- Front half of the handle on a walk-behind truck's tiller, with a looped grip for each hand.
- Datum: the plane where it meets the rear half (x 0, front is -x), the centre (y), and the end of the tiller arm (z 0). The arm is 55 mm deep and 40 mm wide.
- A steel stem, 12 mm thick and 33.5 mm wide, rises in the middle with M5 threads at z 42 and 100 for this half. The switch unit's cable, 5 mm thick, comes up from the arm in front of the stem, at y 12, and needs room in the same opening.
- On top, at z 188, a switch unit's neck of 24 x 40 mm is held between the halves.
- Rocker switches, 14 x 38 mm, sit in both sides at z 110, y ±46, centred on the joint.
- Room: 190 mm to each side, 85 mm to the front.
- A leaning operator puts 300 N on one grip. Rental use, many knocks.
- 200 a year.

A looped grip that must also house switches suits moulding. At 200 a year an aluminium tool is enough. I choose PA6 with 30 % glass for stiffness and toughness.

The shell pulls straight off toward the front. The openings for neck, switches and stem all run out to the joint plane, so the tool needs no slides. The sides have 2° of draft and the screw wells 1°.

Walls are 3 mm, or 2 mm round the screw wells, and the grips are half tubes. Closed by the rear half, each becomes a 28 mm tube with a section modulus of about 1,330 mm³. Shared between its two roots, 300 N at 108 mm gives about 12 MPa, or three times that if the halves slip on each other. Small screws at y ±154, z 133 hold the halves of each grip together.

Two deep wells let the M5 screws clamp the shell directly to the steel stem, so pull goes into steel and not through the joint. The loops leave up to 94 mm beside the body for a hand.

The model, in FreeCAD:

```python
"""Head front shell."""

import math
import FreeCAD as App
import Part
from FreeCAD import Vector

HOOD_DRAFT = 2
HANDLE_TOP = 188
HANDLE_W = 46
HANDLE_NECK_W = 25
HANDLE_WAIST_Z = 75
HANDLE_WALL = 3
HANDLE_R = 11
HANDLE_FACES = {1: [(35, 0), (73, 182)], -1: [(32, 0), (54, 70), (72, 186)]}  # depth and height along the rear (1) and the front shell (-1)
HANDLE_LOOP, HANDLE_GRIP_D = [(14, 24), (105, 52, 70), (154, 108, 45), (154, 168, 28), (20, 166)], 28
STEM_T = 12
STEM_W = 33.5
STEM_SCREWS = {1: (62, 120), -1: (42, 100)}
LOOP_SCREW = (154, 133)
THROTTLE_NECK = (24, 40)
LIFT_SWITCH = (0, 110)
LIFT_SWITCH_SIZE = (14, 38)
FREE = {3: 3.4, 4: 4.5, 5: 5.5, 6: 6.6, 8: 9, 10: 11, 12: 13.5, 16: 17.5}  # ISO 273 clearance holes
SIDES = (1, -1)


def block(x0, x1, y0, y1, z0, z1):
    return Part.makeBox(abs(x1 - x0), abs(y1 - y0), abs(z1 - z0), Vector(min(x0, x1), min(y0, y1), min(z0, z1)))


def fillet_polyline(points, radii):
    """An open line through the points, with its inner corners rounded."""
    edges, start = [], points[0]
    for a, p, b, r in zip(points, points[1:], points[2:], radii):
        u, v = (a - p).normalize(), (b - p).normalize()
        half = u.getAngle(v) / 2
        begin, end = p + u * (r / math.tan(half)), p + v * (r / math.tan(half))
        middle = p + (u + v).normalize() * (r / math.sin(half) - r)
        edges += [Part.LineSegment(start, begin).toShape(), Part.Arc(begin, middle, end).toShape()]
        start = end
    edges.append(Part.LineSegment(start, points[-1]).toShape())
    return Part.Wire(edges)


def faceted(bounds, facets, under, r):
    """What lies that far behind all the facets (the way each faces, and a point on it), with round creases; the block's own faces stay as open rims."""
    body = block(*bounds)
    for way, point in facets:
        normal = Vector(*way).normalize()
        outside = Part.makeBox(1000, 1000, 1000, Vector(-500, -500, 0))
        outside.Placement = App.Placement(Vector(*point) - normal * under, App.Rotation(Vector(0, 0, 1), normal))
        body = body.cut(outside)
    body = body.Solids[0]
    creases = [e for e in body.Edges if abs(e.CenterOfMass.x) > 1e-3]
    return body.makeFillet(r - under, creases)


def either_hand(facets):
    return [((nx, s * ny, nz), (x, s * y, z)) for (nx, ny, nz), (x, y, z) in facets for s in SIDES]


def tan(degrees):
    return math.tan(math.radians(degrees))


LOOP_SCREWS = [(hand * LOOP_SCREW[0], LOOP_SCREW[1]) for hand in SIDES]
WELL_D, LOOP_WELL_D, WELL_WALL = 10.5, 6.4, 2


def handle_body(s, under):
    """The rear (1) or front (-1) half of the head as a solid, that far under its skin, with a looped grip on each side."""
    face, draft = HANDLE_FACES[s], s * tan(HOOD_DRAFT)
    facets = [((s * (b[1] - a[1]), 0, a[0] - b[0]), (s * a[0], 0, a[1])) for a, b in zip(face, face[1:])]
    facets += [((draft, 0, -1), (0, 0, 0)), ((s * (HANDLE_TOP - face[-1][1]) / face[-1][0], 0, 1), (0, 0, HANDLE_TOP))]
    facets += either_hand([((draft, 1, 0), (0, HANDLE_W, 0)), ((draft, 1, (HANDLE_NECK_W - HANDLE_W) / HANDLE_WAIST_Z), (0, HANDLE_NECK_W, 0))])
    body = faceted((0, s * 120, -100, 100, -50, 250), facets, under, HANDLE_R)
    radius = HANDLE_GRIP_D / 2 - under
    grips = []
    for hand in SIDES:
        points = [Vector(0, hand * p[0], p[1]) for p in HANDLE_LOOP]
        loop = fillet_polyline(points, [p[2] for p in HANDLE_LOOP[1:-1]])
        way = (points[1] - points[0]).normalize()
        across = way.cross(Vector(1, 0, 0)) * radius
        a, b = points[0] + across, points[0] - across
        half_round = Part.Wire([
            Part.Arc(a, points[0] + Vector(s * radius, 0, 0), b).toShape(),
            Part.LineSegment(b, a).toShape(),
        ])
        grips.append(loop.makePipeShell([half_round], True, False))
    for grip in grips:
        body = body.fuse(grip).removeSplitter()
    return body


def wells(s, more=0):
    """The drafted wells in which the screws' heads lie; with more, their walls."""
    seats = [(STEM_T / 2 + HANDLE_WALL, 0, z, WELL_D) for z in STEM_SCREWS[s]] + [(HANDLE_WALL, y, z, LOOP_WELL_D) for y, z in LOOP_SCREWS if s < 0]
    floor = HANDLE_WALL if more else 0
    return [Part.makeCone(d / 2 + more, d / 2 + more + 80 * tan(1), 80, Vector(s * (x - floor), y, z), Vector(s, 0, 0)) for x, y, z, d in seats]


def handle_skin(s):
    return handle_body(s, 0).cut(wells(s))


s = -1

room = handle_body(s, HANDLE_WALL).cut(wells(s, WELL_WALL))
part = handle_skin(s).cut(room)

cuts = [Part.makeCylinder(FREE[5] / 2, HANDLE_WALL, Vector(s * (STEM_T / 2 + HANDLE_WALL), 0, z), Vector(-s, 0, 0)) for z in STEM_SCREWS[s]]
cuts += [Part.makeCylinder(3.2 / 2, HANDLE_WALL, Vector(-HANDLE_WALL, y, z), Vector(1, 0, 0)) for y, z in LOOP_SCREWS]
cuts.append(block(0, s * (STEM_T / 2 + 12), -STEM_W / 2 - 0.3, STEM_W / 2 + 0.3, -1, 2 * HANDLE_WALL))
cuts.append(block(-THROTTLE_NECK[0] / 2, THROTTLE_NECK[0] / 2, -THROTTLE_NECK[1] / 2, THROTTLE_NECK[1] / 2, HANDLE_TOP - 2 * HANDLE_WALL, HANDLE_TOP))
for hand in SIDES:
    x, z = LIFT_SWITCH
    w, h = LIFT_SWITCH_SIZE
    switch = block(x - w / 2, x + w / 2, hand * (HANDLE_W - 2 * HANDLE_WALL), hand * HANDLE_W, z - h / 2, z + h / 2)
    cuts.append(switch.makeFillet(2, [e for e in switch.Edges if e.BoundBox.YLength > 1]))
for tool in cuts:
    part = part.cut(tool)

result = part.removeSplitter()
Part.show(result)
```
